Each side of an aluminium thumb shell hinges on the plain point of a fixed steel screw, and the aluminium must not run on it. We want a lining for that hole.

The shell's side is 1.5 mm thick, and we will ream the hole to your size; stay within 5 mm in diameter at the surface. From 0.5 mm above the hinge's axis the side rounds inward, at a radius of 4 mm. The screw's point is 2.42 mm in diameter and reaches through to the inside of the shell; its last 0.2 mm is tapered. Outside, a fixed lug stands only 0.1 mm from the shell, so nothing may project there. Inside is the patient's gloved thumb, so nothing may project there either.

The hinge swings 50° and puts up to 55 N on each side. It gets grease when assembled, and sweat afterwards. Forty a year, two per device.

With no room on either face, the lining has to end flush both ways, in a wall of 1.5 mm. A plain sleeve could creep towards the thumb. I give it a countersunk head, 4.1 mm wide, which lies flush with the flat of the outer face. For that the hole needs a 90° countersink 4.3 mm wide. Where the side rounds inward, the head's rim stands up to 0.3 mm bare, but no nearer the lug. The head stops the press and keeps the bush from moving in; the lug 0.1 mm away keeps it from moving out.

The body is 3.5 mm outside, pressed into a hole of 3.48 mm, with a taper 0.2 mm long to start it. The bore is 2.5 mm, which leaves 0.08 mm on the screw's point and a 0.5 mm wall. The press closes the bore by about 0.01 mm, so ream it to 2.5 mm again in the shell.

The taper on the screw's point leaves 1.3 mm that bears. The pressure is 55 / (2.5 x 1.3) = 17 MPa, which greased phosphor bronze carries at this slow swing. It is turned from bar in one go: bore reamed, outside turned, then parted off.

The part in OpenSCAD (millimetres):

```openscad
// Thumb bush. Its flush head lies under the fixed lug, so it can't work its way in or out.

$fn = 96;

// the countersunk head is this much wider than the body, and its rim this thick
FLUSH_HEAD = 0.6;
FLUSH_LAND = 0.1;
THUMB_BUSH_OD = 3.5;
BUSH_LEAD_IN = 0.2;
WALL = 1.5;
DOG_RUN = 2.5;

// Revolves corners [x, diameter] about the x axis.
module turned(profile) {
    rotate([0, 90, 0])
        rotate_extrude()
            polygon([for (c = profile) [c[1] / 2, c[0]]]);
}

d = THUMB_BUSH_OD;
head_d = THUMB_BUSH_OD + FLUSH_HEAD;

turned([
    [0, DOG_RUN],
    [WALL, DOG_RUN],
    [WALL, d - BUSH_LEAD_IN],
    [WALL - BUSH_LEAD_IN, d],
    [FLUSH_LAND + FLUSH_HEAD / 2, d],
    [FLUSH_LAND, head_d],
    [0, head_d]
]);
```
